- Mounts an optical code disc on the end of a motor's shaft; 5,000 a year.
- Datum: the disc's read face, on the shaft axis; heights run away from the read head.
- Disc: 16 mm outside, 8.04 mm bore, 0.5 mm thick, bonded on. The 500-line track lies at 6.75 mm radius on the read face and must stay open.
- Shaft: 6.34 mm across, ending at 3.5 mm, with an M2.5 thread in its end.
- A shim ring, 3 x 6 x 0.5 mm nominal, lies on the shaft's end and sets the disc's height.
- Screw: M2.5 with a head 4.7 mm across and 1.4 mm high.
- A fixed hood closes the space at 7.3 mm height and about 8.7 mm radius.
- Up to 1,000 rpm; no outside load.

Running true is the whole task, because a disc off centre reads false angles. So pilot, disc face and bore are turned in one chucking, from 6061 bar. The 8 mm pilot leaves the disc 0.04 mm of play, and the bore has 0.01 mm on the shaft. These plays let the disc shift 0.025 mm, or 0.025 / 6.75 rad = 0.21 degrees, less than a third of a line.

The hub is a cap. Its 6.35 mm bore is 4 mm deep, and the screw pulls the bore's floor down on the shim, so the shim alone sets the height. The floor is 1.2 mm thick, with a 2.8 mm hole.

A 13 mm flange backs the disc from behind and leaves the track open. Above it the hub narrows to 10 mm. At 5.2 mm overall, the screw's head ends at 6.6 mm, 0.7 mm under the hood.

CAD program (CadQuery, mm):

```python
"""Disc hub."""

import cadquery as cq

EDGE = 0.3
STUB_D = 6.35
DISC_T = 0.5
HUB_D, HUB_L, HUB_PILOT_D, HUB_NECK_D, HUB_FLANGE_T = 13, 5.2, 8, 10, 2.5
HUB_BORE_L, HUB_HOLE_D = 4, 2.8  # a screw draws the bore's floor on to the shim on the shaft's end

flange = DISC_T + HUB_FLANGE_T
hub = (
    cq.Workplane("XZ")
    .polyline([
        (STUB_D / 2 + EDGE, 0), (HUB_PILOT_D / 2, 0), (HUB_PILOT_D / 2, DISC_T), (HUB_D / 2, DISC_T), (HUB_D / 2, flange), (HUB_NECK_D / 2, flange),
        (HUB_NECK_D / 2, HUB_L - EDGE), (HUB_NECK_D / 2 - EDGE, HUB_L), (HUB_HOLE_D / 2, HUB_L), (HUB_HOLE_D / 2, HUB_BORE_L),
        (STUB_D / 2, HUB_BORE_L), (STUB_D / 2, EDGE)])
    .close()
    .revolve(360, (0, 0, 0), (0, 1, 0))
)

result = hub
```
